The spoked middle of a 22 inch car wheel, joined for good to a bought 6061 barrel. Four per car, 20 a year. Datum: hub face z = 0, outward positive.

- Hub: pilot 63.9 across and 8 high; five M14 x 1.5 threads on a 120 circle, between z -8 and -22. The flat-seated bolts are 45 long.
- Barrel: bored 546.8, with its outer edge at z 40 and its flange 598.6 across.
- The brake caliper reaches z -4, so nothing may stand behind the hub face.
- Five black covers, 10 thick, close the wide gaps between the spokes. They go in from outside, need a seat, and follow this part's openings.
- Worst load: a tilting moment of 3.2 kN m in full-grip cornering, together with the tyre's side force of 7.1 kN.
- Look: five slim forked spokes on a dished face. Spray, brake dust.

It must weld to a 6061 barrel, and 20 a year don't pay for a forging die. So I mill it from 6061-T6 plate, from both sides.

A 546.6 seat enters the barrel, and a lip from z 40 to 46 covers the barrel's edge. The face is 34 high at the hub and rises toward the rim.

The wide gaps are open down to z 22. There a 4 mm ledge carries each cover, and the wheel bolts seat at the same height: 45 mm bolts then reach z -23 and fill the hub's thread. Below that level the spokes flare into a pad of 84 mm radius with 40 mm fillets.

Where the flare ends, the most loaded spoke carries 6.0 kN at 163 mm: 4.6 from the tilting moment and 1.4 as its fifth of the side force. Over 5.9 cm³ that is about 165 MPa, without the rim's help, against a yield of 240. Fatigue is still to be tested. A shallow groove parts each branch from its spoke.

The model, in CadQuery:

```python
"""Wheel centre."""

import math
import cadquery as cq

RIM_HALF = 108
FLANGE_T = 12
RIM_BORE_R = 273.4
HUB_FACE, WHEEL_PCD, WHEEL_PILOT, SPOKES = 80, 120, 64, 5  # 5 x 120, M14 x 1.5
CENTRE_R = 297
CENTRE_T = (34, 46)
RIM_STEP = 1
LEDGE_Z = 22
LEDGE_W = 4
HUB_PAD_R = 84
SPOKE = [(0, -8), (60, -9), (310, -32), (310, 26), (180, 26), (172, 11), (0, 8)]
BRANCH_AT, BRANCH_W, WINDOW_R, WINDOW_CORNER = 194, 50, (38, 288), 5.5
SPOKE_ROOT = 40  # under the covers each spoke flares into the hub pad with this radius
SPOKE_GROOVE, GROOVE_X, GROOVE_Y = (3, 2), (166, 240), 27.5  # parts each branch from its spoke


def polar(r, angle):
    return r * math.cos(math.radians(angle)), r * math.sin(math.radians(angle))


def bolt_circle(d, count, start=0):
    return [polar(d / 2, start + 360 * k / count) for k in range(count)]


def turn(body, angle):
    return body.rotate((0, 0, 0), (0, 0, 1), angle)


def arc_band(inner, outer, start, end):
    middle = (start + end) / 2
    return (
        cq.Workplane("XY")
        .moveTo(*polar(inner, start))
        .lineTo(*polar(outer, start))
        .threePointArc(polar(outer, middle), polar(outer, end))
        .lineTo(*polar(inner, end))
        .threePointArc(polar(inner, middle), polar(inner, start))
        .close()
    )


WHEEL_BOLTS = bolt_circle(WHEEL_PCD, SPOKES, 180 / SPOKES)


def wheel_windows(outside=WINDOW_R[1], corner=WINDOW_CORNER):
    """The large and the small window between a spoke, its branch and the next spoke."""
    pitch = 360 / SPOKES
    height = CENTRE_T[1]
    spoke = cq.Workplane("XY").polyline(SPOKE).close().extrude(height)
    branch = (
        cq.Workplane(cq.Plane(origin=(BRANCH_AT, 0, 0), xDir=(*polar(1, pitch), 0), normal=(0, 0, 1)))
        .rect(300, BRANCH_W, centered=(False, True))
        .extrude(height)
    )
    sector = (
        arc_band(WINDOW_R[0], outside, 0, pitch)
        .extrude(height)
        .cut(spoke)
        .cut(turn(spoke, pitch))
        .cut(branch)
    )
    windows = sorted(sector.solids().vals(), key=lambda solid: -solid.Volume())
    return [
        cq.Workplane(obj=solid).edges("|Z").fillet(corner)
        for solid in windows
        if solid.Volume() > 40 * corner ** 2 * height
    ]


CENTRE_SEAT, CENTRE_LIP = RIM_BORE_R - 0.1, RIM_HALF + FLANGE_T - HUB_FACE


def wheel_opening():
    """What goes right through under a cover, inside its ledge."""
    sector = wheel_windows(CENTRE_SEAT - 2, WINDOW_CORNER + LEDGE_W)[0]
    hub_pad = cq.Workplane("XY").circle(HUB_PAD_R).extrude(CENTRE_T[1])
    return (
        cq.Workplane("XY")
        .add(sector.faces("<Z").wires().vals())
        .toPending()
        .offset2D(-LEDGE_W)
        .extrude(CENTRE_T[1], combine=False)
        .cut(hub_pad)
        .edges("|Z")
        .filter(lambda e: math.hypot(e.Center().x, e.Center().y) < HUB_PAD_R + 0.1)
        .fillet(SPOKE_ROOT)
    )


def wheel_face(r):
    """The height of the centre's dished face."""
    return CENTRE_T[0] + (CENTRE_T[1] - RIM_STEP - CENTRE_T[0]) * (r - WINDOW_R[0]) / (WINDOW_R[1] - WINDOW_R[0])


def spoke_groove():
    floor = [(x, wheel_face(math.hypot(x, GROOVE_Y)) - SPOKE_GROOVE[1]) for x in GROOVE_X]
    return (
        cq.Workplane("XZ", origin=(0, GROOVE_Y, 0))
        .polyline(floor + [(x, CENTRE_T[1]) for x in GROOVE_X[::-1]])
        .close()
        .extrude(SPOKE_GROOVE[0] / 2, both=True)
    )


def make_wheel_centre():
    (large, small), opening = wheel_windows(), wheel_opening()
    large = large.translate((0, 0, LEDGE_Z))
    groove = spoke_groove()
    piece = (
        cq.Workplane("XZ")
        .polyline([
            (WHEEL_PILOT / 2, 0),
            (CENTRE_SEAT, 0),
            (CENTRE_SEAT, CENTRE_LIP),
            (CENTRE_R, CENTRE_LIP),
            (CENTRE_R, CENTRE_T[1]),
            (WINDOW_R[1], CENTRE_T[1]),
            (WINDOW_R[1], CENTRE_T[1] - RIM_STEP),
            (WINDOW_R[0], CENTRE_T[0]),
            (WHEEL_PILOT / 2, CENTRE_T[0]),
        ])
        .close()
        .revolve(360, (0, 0, 0), (0, 1, 0))
    )
    for k in range(SPOKES):
        for tool in (small, opening, large, groove):
            piece = piece.cut(turn(tool, 360 * k / SPOKES))
    bolt_holes = cq.Workplane("XY").pushPoints(WHEEL_BOLTS).circle(15 / 2).extrude(CENTRE_T[1])
    return piece.cut(bolt_holes)


result = make_wheel_centre()
```
